Housing of a compact air cylinder, 25 mm bore, 50 mm stroke; 20,000 a year, other strokes to follow. Heights are from the rear face.

- Aluminium piston, 24.9 mm across: its 18 mm pad strikes the floor at 3.5 mm with 0.09 J. Its seal (25.8 mm free) works from 6.9 to 59.7 mm.
- Collar: 24.92 mm spigot from 61 mm, relieved to 24 mm at 61.5 to 62 mm; O-ring at 63.8 to 65.8 mm; 30° cone up to a 25.92 mm flange at 67.5 mm; nose to 72.3 mm.
- Circlip DIN 472 26 x 1.2, underside at 69.4 mm.
- Four M5 x 75 socket screws on a 28 mm square, from either end, heads sunk, 8 mm left for the plate.
- Two 10-32 UNF fittings on one side; a 26 x 10 mm label.
- Air 1.0 MPa, proof 1.5 MPa.
- Pocket 45 mm square; 175 g at most.

More strokes are coming, so the outside is an extruded 6063-T6 section that is sawn to length. At 72.5 mm, with 7 mm counterbores at both ends, 9.5 mm of screw is left over.

The bore is blind, so the floor has no joint to seal or to knock loose. A 1.5 mm radius eases its corner.

Troughs 4 mm deep save about 50 g; without them the body would weigh about 190 g. A 10 mm rib keeps depth for the port threads.

A full port hole would cut into the seal's path at the rear and leave no margin at the front. So each port narrows to a 1.5 mm drilling, at 5.5 and 62 mm, that opens in a 26 mm undercut. The free seal passes the front one untouched.

Bore, seat and ring groove are turned in one chucking. Hard anodising keeps the aluminium piston from galling. The bore is cut to 25.04 mm and closes to 25.015 mm under the coat.

The part in build123d (millimetres):

```python
"""Body."""

import math
from build123d import *

BORE = 25
STROKE = 50
LEAD_ANGLE = 30  # to the axis, on every ramp that a seal passes
LEAD_SLOPE = math.tan(math.radians(LEAD_ANGLE))
EDGE_BREAK = 0.2
HARD_COAT = 0.025  # anodised on body and collar; half of it grows outward, so a bore closes by this much
COAT_ROOM = HARD_COAT + 0.015  # a fitting bore is cut so much over, and ends in the middle of H8
SIDE = 40
ACROSS_CORNERS = 52
TROUGH_MOUTH = 22.5
TROUGH_DEPTH = 4
TROUGH_FLANK = 45  # degrees
RIB_W = 10
PROFILE_R = 0.5
BODY_L = 22.5 + STROKE
BOLT_PITCH = 28
BOLT_HOLE = 5.5
COUNTERBORE_D = 9
COUNTERBORE_DEPTH = 7  # the same at the rear end
PORT_THREAD = 4.826
PORT_THREAD_DEPTH = 5
PORT_CORE = 4.05
PORT_DEPTH = 6.2
PORT_MOUTH = 5.6
PORT_DRILLING = 1.5
REAR_PORT_Z = 5.5
FRONT_PORT_Z = BODY_L - 11
PORT_HEIGHTS = (REAR_PORT_Z, FRONT_PORT_Z)
DRILLING_OFFSET = 0.5  # of the front one, from its port's axis toward the front, away from the piston seal
REAR_DRILLING_Z = REAR_PORT_Z  # on its port's axis, away from the floor's loaded corner
FRONT_DRILLING_Z = FRONT_PORT_Z + DRILLING_OFFSET
BORE_D = BORE + COAT_ROOM  # honed; 25 H8 once anodised
SEAT = 26
SEAT_D = SEAT + COAT_ROOM
MOUTH_D = 27
LIP = 1.8
RING_GROOVE_D = 27.2
RING_GROOVE_W = 1.3
RING_Z = BODY_L - LIP - RING_GROOVE_W
SEAT_L = 1.8  # below the groove
SEAT_Z = RING_Z - SEAT_L
STEP_L = (SEAT_D - BORE_D) / 2 / LEAD_SLOPE
MOUTH_L = (MOUTH_D - SEAT_D) / 2 / LEAD_SLOPE
UNDERCUT_W = 1.6  # of the front one, between its ramps
REAR_UNDERCUT_TOP = 5.8  # where its ramp begins; it runs on to the floor, as the hone's run-out
FRONT_UNDERCUT_Z = FRONT_DRILLING_Z - UNDERCUT_W / 2
FRONT_UNDERCUT_TOP = FRONT_UNDERCUT_Z + UNDERCUT_W
FLOOR_Z = 3.5
FLOOR_R = 1.5  # in the floor's corner, which takes the piston's blow at every stroke
RECESS_D = 20  # little wider than the piston's pad, so that the mounting face backs the floor
RECESS_DEPTH = 0.3  # outside, so that the rear face seats on its rim
ON_FLOOR = (Align.CENTER, Align.CENTER, Align.MIN)


def make_profile():
    """Section of the extrusion: four lobes, a trough in each side, and the port rib in the trough toward -y."""
    with BuildSketch() as profile:
        Rectangle(SIDE, SIDE)
        Circle(ACROSS_CORNERS / 2, mode=Mode.INTERSECT)
        with PolarLocations((SIDE - TROUGH_DEPTH) / 2, 4):
            Trapezoid(TROUGH_MOUTH, TROUGH_DEPTH, TROUGH_FLANK, rotation=90, mode=Mode.SUBTRACT)
        with Locations((0, -SIDE / 2)):
            Rectangle(RIB_W, TROUGH_DEPTH, align=(Align.CENTER, Align.MIN))
        fillet(profile.vertices(), PROFILE_R)
    return profile.sketch


def make_groove(inner_d, outer_d, z, width):
    """Half section of a square groove, to be revolved about z."""
    with BuildSketch(Plane.XZ) as groove:
        with Locations((inner_d / 2, z)):
            Rectangle((outer_d - inner_d) / 2, width, align=(Align.MIN, Align.MIN))
    return groove.sketch


profile = make_profile()
ring_groove = make_groove(BORE, RING_GROOVE_D, RING_Z, RING_GROOVE_W)
bore, seat = BORE_D / 2, SEAT_D / 2
with BuildPart() as body:
    extrude(profile, amount=BODY_L)

    # Blind bore with an undercut at each port, collar seat with a lead-in at each end, ring groove
    with BuildSketch(Plane.XZ) as section:
        Polygon((0, FLOOR_Z), (seat, FLOOR_Z), (seat, REAR_UNDERCUT_TOP), (bore, REAR_UNDERCUT_TOP + STEP_L),
                (bore, FRONT_UNDERCUT_Z - STEP_L), (seat, FRONT_UNDERCUT_Z), (seat, FRONT_UNDERCUT_TOP), (bore, FRONT_UNDERCUT_TOP + STEP_L),
                (bore, SEAT_Z - STEP_L), (seat, SEAT_Z), (seat, BODY_L - MOUTH_L), (MOUTH_D / 2, BODY_L), (0, BODY_L), align=None)
        fillet(section.vertices().sort_by_distance((seat, FLOOR_Z))[0], FLOOR_R)
    revolve(axis=Axis.Z, mode=Mode.SUBTRACT)
    revolve(ring_groove, axis=Axis.Z, mode=Mode.SUBTRACT)

    # Recess in the rear face
    Cylinder(RECESS_D / 2, RECESS_DEPTH, align=ON_FLOOR, mode=Mode.SUBTRACT)

    # Mounting holes, counterbored from both ends
    with Locations(Plane.XY.offset(BODY_L), Plane.YX):
        with GridLocations(BOLT_PITCH, BOLT_PITCH, 2, 2):
            CounterBoreHole(BOLT_HOLE / 2, COUNTERBORE_D / 2, COUNTERBORE_DEPTH)
            CounterSinkHole(COUNTERBORE_D / 2, COUNTERBORE_D / 2 + EDGE_BREAK, COUNTERBORE_DEPTH, 90)

    # Ports: thread, flat-bottomed core hole, drilling into the bore
    with Locations(Plane.XZ.offset(SIDE / 2)):
        with Locations(*[(0, z) for z in PORT_HEIGHTS]):
            CounterSinkHole(PORT_THREAD / 2, PORT_MOUTH / 2, PORT_THREAD_DEPTH, 90)
            Hole(PORT_CORE / 2, PORT_DEPTH)
        with Locations((0, REAR_DRILLING_Z), (0, FRONT_DRILLING_Z)):
            Hole(PORT_DRILLING / 2, SIDE / 2)

result = body.part
```
